This part surrounds a three-stage planetary reducer and is its fixed outer gear. Datum: rear joint at z = 0, z forward.

- Planets, module 0.7, 20°, profile shift +0.2: two stages with 18 teeth at 16.8 mm radius, one with 21 teeth at 15.75 mm.
- The stages fill z = 3 to 104 and are loaded from the rear.
- Rear block: pilot 48.45 mm, 3 mm long; M4 screws from behind on a 56 mm circle at 45°, reaching 4.6 mm past the joint; a 3 mm dowel 4 mm proud at 27.2 mm radius and 31°.
- Front housing, face at z = 100: bore 52 mm, 4.2 mm deep; M6 threads on a 70 mm circle at 45°; a 5 mm dowel 4 mm proud at (26.5, 15.5).
- An M8 grease plug in the housing at (33, 0) must come out with this part in place.
- Torque on the outer gear: about 140 N m, all taken at the front.
- Outside at most 70 mm square. 300 a year.

Both kinds of planet fit the same ring: 2 × 16.8 / 0.7 + 18 and 2 × 15.75 / 0.7 + 21 both give 66 teeth. One broach therefore cuts the teeth for all stages in a through bore. The 48.5 mm rear recess is wider than the 48.2 mm tooth roots, so nothing stops the broach.

The piece is turned from hollow bar in 16MnCr5, case-hardened for the teeth and quenched on a plug to stay round. The M4 threads are masked from carburising, since threads this fine would harden through and chip. Its pilots are ground afterwards.

The body is 54 mm outside, 2.9 mm over the roots, and leaves room for the M6 washers. A 62 mm square flange, 8 mm thick, takes the torque to the housing. At the rear the load is small, so four lugs with M4 threads suffice. They end at 31.5 mm radius, just inside the path of the key for the M6 screws ahead of them. A scallop in the flange's edge clears the grease plug.

The model, in CadQuery:

```python
"""Gear barrel. The ring gear of all three stages is broached in it and case-hardened. The block is bolted to four lugs at its rear."""

import math
import cadquery as cq

FIT = 0.05  # a turned or milled pilot's clearance
DOWEL_SLIP = 0.03
WAIST_R = 2  # in the corners of a neck that carries the torque
EDGE = 0.3  # lead-in at each turned corner and dowel hole
PITCH = {2: 0.4, 2.5: 0.45, 3: 0.5, 4: 0.7, 5: 0.8, 6: 1, 8: 1.25}
TAP_DRILL = {2: 1.6, 2.5: 2.05, 3: 2.5, 4: 3.3, 5: 4.2, 6: 5, 8: 6.8}
CLEAR = {2: 2.4, 2.5: 2.9, 3: 3.4, 4: 4.5, 5: 5.5, 6: 6.6}
DRILL_POINT = 140
BARREL_D, BARREL_L, BARREL_FLANGE_T, BARREL_FLANGE_R = 54, 92, 8, 3
HEAD = 62
BOLT_CIRCLE = 70  # of the M6 screws in the flange


def polar(radius, angle):
    return radius * math.cos(math.radians(angle)), radius * math.sin(math.radians(angle))


def length(steps):
    return sum(step[1] for step in steps)


FLANGE_HOLES = [polar(BOLT_CIRCLE / 2, 45 + 90 * k) for k in range(4)]
SPIGOT_L = 3
RING = (0.7, 66, 0.2, 20, -0.04)
INPUT, IDLER = [(2, teeth, 0, 25, 0.08) for teeth in (16, 17)]


def centres(a, b):
    return a[0] * (a[1] + b[1]) / 2


IDLER_X = centres(INPUT, IDLER)
RING_TEETH = (RING, 45.3, 48.2, 180 / RING[1], 0.15)
BARREL_PILOT = 48.5
HOUSING_PILOT = 52
HOUSING_PILOT_L = 4
LUG_D, LUG_L, LUG_FLATS, LUG_CIRCLE, LUG_THREAD = 63, 9.5, 54.4, 56, 5.7  # inside the line of the flange screws' key
LUG_HOLES = [polar(LUG_CIRCLE / 2, 45 + 90 * k) for k in range(4)]
BLOCK_DOWEL, BLOCK_DOWEL_D, BLOCK_DOWEL_L = polar(27.2, 31), 3, 8
BARREL = [(LUG_D, BARREL_L), (86, BARREL_FLANGE_T, 0), (HOUSING_PILOT - FIT, HOUSING_PILOT_L)]
BARREL_BORE = [(BARREL_PILOT, SPIGOT_L + 0.2), (RING_TEETH[1], length(BARREL) - SPIGOT_L - 0.2)]
BARREL_DOWEL = (26.5, 15.5)
BARREL_DOWEL_DEPTH = 5
SCALLOP_R = 4.5  # in the flange: the idler's grease plug comes out past it
DOWEL_D = 5


def contour(steps, inside=False):
    """Radius and z along a row of turned steps, with a chamfer on each corner that stands proud."""
    points, z, way = [], 0, 1 if inside else -1
    for k, (d, long, *own) in enumerate(steps):
        for end, other, along in ((z, k - 1, 1), (z + long, k + 1, -1)):
            rise = (steps[other][0] - d) / 2 * way if 0 <= other < len(steps) else d / 2
            size = max(min(own[0] if own else EDGE, rise), 0)
            points += [(d / 2 + way * size, end), (d / 2, end + along * size)][::along]
        z += long
    return [p for k, p in enumerate(points) if k == 0 or math.dist(p, points[k - 1]) > 1e-6]


def turned(points):
    """A piece turned about Z from half its lengthwise section."""
    return cq.Workplane("XZ").polyline(points).close().revolve(360, (0, 0, 0), (0, 1, 0))


def point_length(d):
    return d / 2 / math.tan(math.radians(DRILL_POINT / 2))


def cutter(*steps):
    """What a hole takes away below z = 0; its steps are (diameter, depth)."""
    points, top = [(0, 0)], 0
    for d, depth in steps:
        points += [(d / 2, -top), (d / 2, -depth)]
        top = depth
    return turned([*points, (0, -top - point_length(d))])


def drilled_depth(d, depth):
    return depth + 3 * PITCH[d]


def tapped(d, depth):
    return cutter((d, depth), (TAP_DRILL[d], drilled_depth(d, depth)))


def seat(d, depth):
    """A hole that takes a pin, with a lead-in at its mouth."""
    return turned([(0, 0), (d / 2 + EDGE, 0), (d / 2, -EDGE), (d / 2, -depth), (0, -depth - point_length(d))])


def from_below(tool, point):
    """The tool turned over, to cut upwards from z = 0."""
    return tool.rotate((0, 0, 0), (1, 0, 0), 180).translate((*point, 0))


def flank(gear, low, high, count=6):
    """Radius and angle from the tooth's middle, along an involute flank between two diameters."""
    module, teeth, shift, pressure, backlash = gear
    pressure, pitch_r = math.radians(pressure), module * teeth / 2
    base = pitch_r * math.cos(pressure)
    at_base = (module * (math.pi / 2 + 2 * shift * math.tan(pressure)) - backlash) / (2 * pitch_r) + math.tan(pressure) - pressure
    first, last = [math.sqrt(max((d / 2 / base) ** 2 - 1, 0)) for d in (low, high)]
    rolls = [math.sqrt(first**2 + (last**2 - first**2) * (k / (count - 1)) ** 1.5) for k in range(count)]
    return [(base * math.hypot(1, roll), math.degrees(at_base - roll + math.atan(roll))) for roll in rolls]


def toothed(gear, low, high, phase=0, crown=0):
    """The outline of a spur gear between two diameters; a tooth points along the phase angle, and its crown is rounded."""
    side, step = flank(gear, low, high - 2 * crown), 360 / gear[1]
    foot, tip = side[0][1], side[-1][1]
    outline = cq.Workplane("XY").moveTo(*polar(low / 2, phase - foot))
    for k in range(gear[1]):
        middle = phase + k * step
        outline = (
            outline.spline([polar(r, middle - a) for r, a in side[1:]], includeCurrent=True)
            .threePointArc(polar(high / 2, middle), polar(high / 2 - crown, middle + tip))
            .spline([polar(r, middle + a) for r, a in side[-2::-1]], includeCurrent=True)
            .threePointArc(polar(low / 2, middle + step / 2), polar(low / 2, middle + step - foot))
        )
    return outline.close()


barrel_outline = (
    cq.Workplane("XY")
    .rect(HEAD, HEAD)
    .extrude(length(BARREL))
    .edges("|Z")
    .fillet(BARREL_FLANGE_R)
    .cut(cq.Workplane("XY").center(IDLER_X, 0).circle(SCALLOP_R).extrude(length(BARREL)))
)
waist = (
    cq.Workplane("XY", origin=(0, 0, LUG_L))
    .circle(LUG_D)
    .circle(BARREL_D / 2)
    .extrude(BARREL_L - LUG_L)
    .edges(cq.selectors.RadiusNthSelector(0))
    .fillet(WAIST_R)
)
lug_flats = cq.Workplane("XY").circle(LUG_D).rect(LUG_FLATS, LUG_FLATS).extrude(LUG_L + WAIST_R)
flange_holes = cq.Workplane("XY").pushPoints(FLANGE_HOLES).circle(CLEAR[6] / 2).extrude(length(BARREL))

barrel = (
    turned(contour(BARREL) + contour(BARREL_BORE, True)[::-1])
    .cut(waist)
    .cut(lug_flats)
    .intersect(barrel_outline)
    .cut(flange_holes)
    .cut(seat(DOWEL_D + DOWEL_SLIP, BARREL_DOWEL_DEPTH).translate((*BARREL_DOWEL, length(BARREL[:2]))))
)
for p in LUG_HOLES:
    barrel = barrel.cut(from_below(tapped(4, LUG_THREAD), p))
barrel = barrel.cut(from_below(seat(BLOCK_DOWEL_D + 2 * DOWEL_SLIP, BLOCK_DOWEL_L / 2 + 1), BLOCK_DOWEL))
barrel = barrel.cut(toothed(*RING_TEETH).extrude(length(BARREL)))

result = barrel
```
